Beside the scanner in a patrol robot's nose slot, a strip of flat metal shelf lies open to rain and sun, and this piece gives it a floor that sheds water forward. The free strip runs from the scanner's guard, 130 mm from the robot's middle, to the shelf's end at 212 mm; its front edge slants back by 11 degrees toward the outside, and a scanner beside it needs a free view from 30 mm above the shelf upward. One piece goes on each side, 300 a year, and nothing rests on them.

With no load to carry, this can be a plain wedge, printed in ASA because it stands in the sun. It is 74 mm long, so that it fits between guard and shelf end even when turned by 11 degrees to follow the front edge.

The top rises at 40 degrees from a 2 mm front edge to 12 mm, then runs level to the back, 22 mm deep in all. Water on the slope runs forward, and 12 mm stays well under the sensor's view. The upper edge is rounded by 2 mm.

The flat underside gives 74 × 22 mm for bonding to the shelf, and it is also the face on the print bed, so no supports are needed. Both ends are square and the section is constant. The same piece therefore fits left and right, turned one way or the other.

The model, in build123d:

```python
"""Slot sill, measured from the middle of its lower front edge, not from the robot's middle: x runs along the edge, y toward the back and z up."""

from build123d import *

ADD = Mode.ADD
CROWN = None  # in place of a corner's radius: the point only pulls a smooth curve toward it
SILL = (74, 22, 12)


def figure(line):
    """The closed figure through (x, y, corner radius)."""
    with BuildSketch() as sketch:
        with BuildLine():
            for a, b, c in zip(line, line[1:] + line[:1], line[2:] + line[:2]):
                if b[2] is CROWN:
                    Bezier(a[:2], b[:2], c[:2])
                elif a[2] is not CROWN:
                    Line(a[:2], b[:2])
        make_face()
        for x, y, radius in line:
            if radius:
                fillet(sketch.vertices().sort_by_distance((x, y))[0], radius)
    return sketch.sketch


def prism(sketch, plane, start, end, mode=ADD):
    extrude(plane.offset(start) * sketch, end - start, dir=plane.z_dir, mode=mode)


length, deep, high = SILL
with BuildPart() as sill:
    prism(figure([(0, 0, 0), (deep, 0, 0), (deep, high, 0), (high, high, 2), (0, 2, 0)]), Plane.YZ, -length / 2, length / 2)

result = sill.part
```
